Job: hold three live copper stabs off the earthed mounting pan of a 600 V busway plug, and take the push when the plug goes onto its bars, about 35 N a stab.

Heights are from the pan's back; positions from the middle stab's shank.
- Stabs: shanks at -50.8, 0 and 50.8 mm across. Each has a foot 30 mm wide and 4.76 mm thick, running 22 mm to the negative side, with its underside 31.7 mm high. The bend's outer radius is 9.5 mm.
- Each foot has a 4.5 mm hole at -6 mm along and a 5.5 mm hole at 8 mm along, both 15 mm from the shank. A cable's ring, 2 mm thick, goes under the larger one with an M5 screw. Screws can only be driven from the duct's side.
- Pan: 4.5 mm holes 1 mm along, at -108 and 56 mm across.
- The box's back is 15 mm high, with a window from -17 mm along and from -90 to 62 mm across.

Keep 12.7 mm from live metal to the pan. Parts run warm. Make 3,000 a year.

The stabs need a rigid insulating seat that does not creep when warm, so the base is compression moulded in glass-filled polyester (BMC). It is one piece, which fixes the pitch of the stabs.

A 4 mm deck lies on the pan, with a screw hole near each end. Two ribs, 9 mm high, stiffen it and stay 2 mm below the box's back. Three posts rise through the window.

Each post's top follows the foot and its bend, so the push of plugging in goes straight down into the post and the pan. A 3 mm high lip behind the heel keeps the foot from sliding or turning.

Beside the seat a step leaves room for the 2 mm ring, over a hexagonal pocket that holds the M5 nut, since no spanner can reach it. A 3.8 mm pilot hole takes a thread-cutting screw through the smaller hole.

The pocket's corner reaches 12.8 mm along, so the posts run to 15.5 mm along at the deck, which puts just over 2 mm of wall round the corner. Posts 3 mm shorter would end at 12.1 mm beside the pocket, and it would break out of their sides. That would leave a slit with feather edges, which can chip when the M5 screw is tightened.

The posts are hollowed 15 mm deep from below, which leaves walls of about 4 mm that cure evenly with the deck. The 17 mm above each hollow stays solid for the screws, so it cures last and sets the time in the press. A 16 mm screw in the pilot hole still ends 20 mm from the pan.

The model, in FreeCAD:

```python
"""Stab base.

x runs along and y across, from the middle stab's shank.
z starts 46.48 above the pan's back and runs down to the pan.
"""

import FreeCAD as App
import Part
from FreeCAD import Vector
from math import cos, pi, radians, sin, tan

SHEET = 1.52
BAR = 4.76
PLAY = 0.3
DRAFT = 1
PILOT = 3.8
PALM = 2
NUT = {5: (8, 4.7), 6: (10, 5.2)}  # across flats and height
SADDLE_DEPTH = 30
STAB_Y, STAB_PITCH = 51, 50.8
STABS = [-STAB_PITCH, 0, STAB_PITCH]
STAB_WIDTH = 30
STAB_FOOT = 10
STAB_HEEL = -22
STAB_TERMINAL, STAB_FIXING = (8, -15), (-6, -15)
AXIS_X = 90
AXIS_Y = 102
POLE_PITCH, TOP_POLE = 57, 41
WALLS = [TOP_POLE + 18.5 - i * POLE_PITCH for i in (3, 2, 1, 0)]
WALL = 4
CHAMBER = 34
BARRIER = 33
CASE_HEIGHT = CHAMBER + WALL
FOOT_ROWS = (WALLS[0] + 3.5, WALLS[-1] - 3.5)
CASE_FEET = [(y, z) for y in (-50, 50) for z in FOOT_ROWS]
SHIELD = 1
PAN_X = AXIS_X - CASE_HEIGHT - BARRIER - SHIELD
STAB_DECK = SADDLE_DEPTH + PAN_X - SHEET
NUT_ROOM = 11.5
BASE_SCREWS = [(AXIS_Y + y, z) for y, z in CASE_FEET]


def outline(points):
    return Part.makePolygon(points + points[:1])


def panel(z, x0, x1, y0, y1, corner=0):
    if not corner:
        return outline([Vector(x0, y0, z), Vector(x1, y0, z), Vector(x1, y1, z), Vector(x0, y1, z)])
    r, up = corner, Vector(0, 0, 1)
    return Part.Wire([
        Part.makeCircle(r, Vector(x0 + r, y0 + r, z), up, 180, 270),
        Part.makeLine(Vector(x0 + r, y0, z), Vector(x1 - r, y0, z)),
        Part.makeCircle(r, Vector(x1 - r, y0 + r, z), up, 270, 360),
        Part.makeLine(Vector(x1, y0 + r, z), Vector(x1, y1 - r, z)),
        Part.makeCircle(r, Vector(x1 - r, y1 - r, z), up, 0, 90),
        Part.makeLine(Vector(x1 - r, y1, z), Vector(x0 + r, y1, z)),
        Part.makeCircle(r, Vector(x0 + r, y1 - r, z), up, 90, 180),
        Part.makeLine(Vector(x0, y1 - r, z), Vector(x0, y0 + r, z)),
    ])


def hexagon(z, place, flats):
    r = flats / 2 / cos(pi / 6)
    return outline([Vector(place[0] + r * cos(i * pi / 3), place[1] + r * sin(i * pi / 3), z) for i in range(6)])


def drafted(start, end, x0, x1, y0, y1, corner=0):
    """Moulded feature that narrows from one level to the other."""
    inset = abs(end - start) * tan(radians(DRAFT))
    wide = panel(start, x0, x1, y0, y1, corner)
    narrow = panel(end, x0 + inset, x1 - inset, y0 + inset, y1 - inset, corner - inset if corner else 0)
    return Part.makeLoft([wide, narrow], True, True)


def holes(start, end, places, d, draft=DRAFT):
    height = end - start
    return [Part.makeCone(d / 2, d / 2 - height * tan(radians(draft)), height, Vector(x, y, start)) for x, y in places]


def pilots(start, end, places):
    """Holes of 0.85 to 0.9 d for thread-cutting screws in thermoset."""
    return holes(start, end, places, PILOT, DRAFT / 2)


def nut_pockets(start, end, places):
    """Seats for the terminal nuts, with blind room for the screws' tips."""
    flats, height = NUT[5]
    depth = height + PLAY
    wide = flats + PLAY
    narrow = wide - 2 * depth * tan(radians(DRAFT))
    seats = [Part.makeLoft([hexagon(start, p, wide), hexagon(start + depth, p, narrow)], True, True) for p in places]
    return seats + holes(start, end, places, 6)


def post_hollows():
    return [drafted(STAB_DECK, STAB_DECK - 15, -8, STAB_TERMINAL[0] + 3, y + STAB_HEEL + 1, y - 3.5, 2) for y in STABS]


def bar_room():
    x, y, r = -STAB_WIDTH, BAR / 2, 2 * BAR
    low, high = Vector(x, y, seat - r), Vector(x, y - r, seat)
    middle = Vector(x, y - r + r * cos(pi / 4), seat - r + r * sin(pi / 4))
    heel, toe = Vector(x, STAB_HEEL - 0.1, seat), Vector(x, STAB_HEEL - 0.4, 0)
    corner = Vector(x, y, 0)
    profile = Part.Wire([
        Part.makeLine(corner, low),
        Part.Arc(low, middle, high).toShape(),
        Part.makeLine(high, heel),
        Part.makeLine(heel, toe),
        Part.makeLine(toe, corner),
    ])
    return Part.Face(profile).extrude(Vector(2 * STAB_WIDTH, 0, 0))


deck, seat, end = STAB_DECK - WALL, STAB_FOOT + BAR, STAB_TERMINAL[0] + 7.5  # the end leaves 2 of wall round the nut pocket's corner

post = drafted(deck, seat - 3, -12, end, STAB_HEEL - 3, 0.5, 1)
post = post.cut(bar_room())
post = post.cut(drafted(0, seat + PALM, STAB_TERMINAL[0] - 7, end + 1, STAB_HEEL - 5, -7.5))
for tool in nut_pockets(seat + PALM, seat + NUT_ROOM, [STAB_TERMINAL]) + pilots(seat, seat + 13, [STAB_FIXING]):
    post = post.cut(tool)

base = drafted(STAB_DECK, deck, -13, 16, WALLS[0] - 3, WALLS[-1] + 3, 3)
for x in (-11, end - 4):
    base = base.fuse(drafted(deck, deck - 9, x, x + 3, WALLS[0], STABS[-1] - 5))
for y in STABS:
    base = base.fuse(post.translated(Vector(0, y, 0)))
base = base.removeSplitter()
for tool in post_hollows() + holes(deck, STAB_DECK, [(y - STAB_Y, z) for y, z in BASE_SCREWS[:2]], 4.7):
    base = base.cut(tool)

result = base.removeSplitter()
Part.show(result)
```
